Please design the foot under the bench leg that carries the vise. The leg is oak, 140 mm wide and 90 mm deep, and ends 90 mm above the floor.

Two things are close by. The vise jaw moves in front of the leg, with its lower end 100 mm above the floor, so nothing may rise in front of the leg's face. A mortise 26 mm wide also runs through the middle of the leg from front to back, between 111 and 185 mm above the floor. Whatever joins foot to leg must miss it by at least 10 mm. The leg can be drilled from below.

Expect 3.2 kN down and 300 N sideways at the floor. Quantity is 60 a year.

With the leg's front face barred, the joint has to be hidden in the end faces. Glue alone is weak there, so four 12 x 110 mm beech dowels supply the long-grain surface, half in each piece.

They stand at ±32 mm across and ±20 mm front to back. Across, that leaves 13 mm of wood between each hole and the mortise. The holes are 57 mm deep, with 2 mm of end room for glue, and leave 33 mm of solid foot below. Sideways load gives 300 x 0.09 = 27 N·m, or at most 27 / 0.04 = 675 N on each pair of dowels.

The foot is a plain oak round, 124 mm across and 90 mm high, turned and then drilled. It stays below the jaw throughout. Both rims are rounded 8 mm against splintering.

The model, in CadQuery:

```python
"""Vise foot."""

import cadquery as cq

END_ROOM = 2
VISE_FOOT = 90
FOOT_EDGE = 8
ROUND_D = 124
DOWEL_D, DOWEL_L = 12, 110
DOWEL_DEPTH = DOWEL_L / 2 + END_ROOM
FOOT_DOWELS = [(x, y) for x in (-32, 32) for y in (-20, 20)]
height = VISE_FOOT

foot = (
    cq.Workplane("XY")
    .circle(ROUND_D / 2)
    .extrude(height)
    .edges("%CIRCLE")
    .fillet(FOOT_EDGE)
    .faces(">Z")
    .workplane(origin=(0, 0, height))
    .pushPoints(FOOT_DOWELS)
    .hole(DOWEL_D, DOWEL_DEPTH)
)

result = foot
```
